- Core of a rubber-covered roller that presses film onto laboratory plates. The finished roller is 30 mm in diameter and 90 mm long, and its cover is cured onto the core.
- Two 608 bearings carry it: 8 mm bore, 7 mm wide, inner ring 12.5 mm outside. Their inner faces are 93 mm apart, level with the faces of the cheeks that hold them. The inner rings must sit tight.
- The cheeks' faces must not rub on the roller.
- Load: 165 N across the roller at most, spread over its length, plus 167 N sideways if the drive stalls.
- It turns slowly, at about 30 rpm, and is wiped with 70 % alcohol.
- 200 a year.

Alcohol and a bare metal end call for stainless steel, and 303 turns well. The body is 20 mm bright bar, left at its own diameter, since rubber covers it. That leaves 5 mm of rubber. Before it is covered, the body alone is degreased, grit-blasted and primed, for rubber does not bond reliably to bright stainless steel. Under the full 165 N such a bar, borne 100 mm apart, bends by less than 0.003 mm, so the pressure is even across the plate.

From each end of the 90 mm body a shoulder 11 mm in diameter runs 1.5 mm further. It keeps the rubber off the cheeks and touches only the bearing's inner ring.

The journals are 7 mm long and ground to 8.005 mm for a tight fit. A relief 1.3 mm wide and 7.5 mm in diameter lets the wheel run out at the shoulder. It is the weakest section: 83 N at 3.5 mm gives about 7 MPa, and a stall adds as much sideways. Centres of 60 degrees in both ends let the two journals be ground on one axis.

CAD program (CadQuery, mm):

```python
"""Roller core."""

import math
import cadquery as cq

LEAD_IN = 0.4
BEARING_BORE = 8
BEARING_W = 7
ROLLER_L = 90
CORE_D, CORE_SHOULDER_D, JOURNAL_D = 20, 11, BEARING_BORE + 0.005  # journals k5
CHEEK_X = 46.5

CORE_SHOULDER_Z, CORE_END_Z = CHEEK_X, CHEEK_X + BEARING_W
RELIEF_W, RELIEF_D, CENTRE_D = 1.3, 7.5, 3
CENTRE_DEEP = CENTRE_D / 2 / math.tan(math.radians(30))

# (radius, z) of the upper half, from the axis outwards
half = [
    (0, CORE_END_Z - CENTRE_DEEP),  # 60 degree centres
    (CENTRE_D / 2, CORE_END_Z),
    (JOURNAL_D / 2 - LEAD_IN, CORE_END_Z),
    (JOURNAL_D / 2, CORE_END_Z - LEAD_IN),
    (JOURNAL_D / 2, CORE_SHOULDER_Z + RELIEF_W),  # reliefs for the grinding wheel
    (RELIEF_D / 2, CORE_SHOULDER_Z + RELIEF_W),
    (RELIEF_D / 2, CORE_SHOULDER_Z),
    (CORE_SHOULDER_D / 2, CORE_SHOULDER_Z),
    (CORE_SHOULDER_D / 2, ROLLER_L / 2),
    (CORE_D / 2, ROLLER_L / 2),
]

core = (
    cq.Workplane("XZ")
    .polyline(half + [(r, -z) for r, z in reversed(half)])
    .close()
    .revolve(360, (0, 0, 0), (0, 1, 0))
)

result = core
```
